- One of four legs under a roller conveyor, the same piece at every corner.
- Datum: the leg's axis and the floor; y points out of the conveyor, x along it.
- Inner side: a cross brace with M6 screws at z = 195 and 330, and a head bracket with M6 at 420 and 465. Their threads are in a bar inside the leg, 20 wide and 6 thick.
- Outer side: a floor shoe with one M6 screw at z = 27. The shoe's plate is 3 mm thick, the head's underside at 505.
- Two legs are also tied along x to a machine base, by one M6 each, 115 mm up on one side and 97 on the other; the screw is turned from the leg's far side.
- Load: 360 N down, and 38 N m from a sideways push.
- 400 a year, indoors.

The load is small, so handling decides: one leg for all four corners. It is S235 tube, 60 x 30 x 3, sawn to 468 mm and drilled in a jig. The wide side faces the brace and brackets. The sideways push makes about 9 MPa.

The leg stands from z = 10 to 478 and touches neither shoe nor head bracket end-on, so saw tolerance doesn't matter; screws carry the weight. The inner side has ten 6.6 mm holes, 45 mm apart from z = 60, of which brace and head use four. For the shoe, an 8.7 mm hole takes a self-clinching nut.

The ties to the base are drilled at both heights, in opposite directions. Turned round for the other side, the leg still offers the right one. Each has 6.6 mm in the wall against the base, and 11 mm opposite, so that screw and key pass through and only one wall is clamped.

The model, in FreeCAD:

```python
"""Leg."""

import FreeCAD as App
import Part
from FreeCAD import Vector

ACCESS = 11  # a hole that lets an M6 cap screw into a tube, so that it clamps one wall
LEG = (60, 30, 3)
LEG_LOW = 10
LEG_TOP = 478
LEG_HOLES, SHOE_Z, TIE_Z = [60 + 45 * k for k in range(10)], 27, 106  # the inner side's holes, which suit a lower conveyor only if the leg is sawn off short of the lowered head; the shoe's screw; midway between the heights of the two ties to the base
LEG_TIES = {-1: TIE_Z + 9, 1: TIE_Z - 9}  # each side's screw from leg to base: at two heights, so that one leg serves both
CLEAR = {3: 3.4, 4: 4.5, 5: 5.5, 6: 6.6, 8: 9, 10: 11, 12: 13.5}
CLINCH = {4: (5.4, 7.9, 2), 5: (6.4, 8.7, 2), 6: (8.7, 11, 4)}  # self-clinching nuts: hole, body, height


def rounded_bar(width, height, low, length, r):
    bar = Part.makeBox(width, height, length, Vector(-width / 2, -height / 2, low))
    upright = [e for e in bar.Edges if e.BoundBox.ZLength > length / 2]
    return bar.makeFillet(r, upright)


def box_tube(width, height, wall, low, length, r):
    outside = rounded_bar(width, height, low, length, r)
    inside = rounded_bar(width - 2 * wall, height - 2 * wall, low, length, r - wall)
    return outside.cut(inside)


def bore(place, way, d, wall):
    """A hole through one wall; way points out of the work."""
    return Part.makeCylinder(d / 2, wall + 2, place + way, -way)


def leg_holes():
    width, height, wall = LEG
    holes = [bore(Vector(0, -height / 2, z), Vector(0, -1, 0), CLEAR[6], wall) for z in LEG_HOLES]
    holes.append(bore(Vector(0, height / 2, SHOE_Z), Vector(0, 1, 0), CLINCH[6][0], wall))
    for s, z in LEG_TIES.items():
        for way, size in ((s, ACCESS), (-s, CLEAR[6])):
            holes.append(bore(Vector(way * width / 2, 0, z), Vector(way, 0, 0), size, wall))
    return holes


leg = box_tube(*LEG, LEG_LOW, LEG_TOP - LEG_LOW, 2 * LEG[2])
leg = leg.cut(leg_holes())

result = leg
Part.show(result)
```
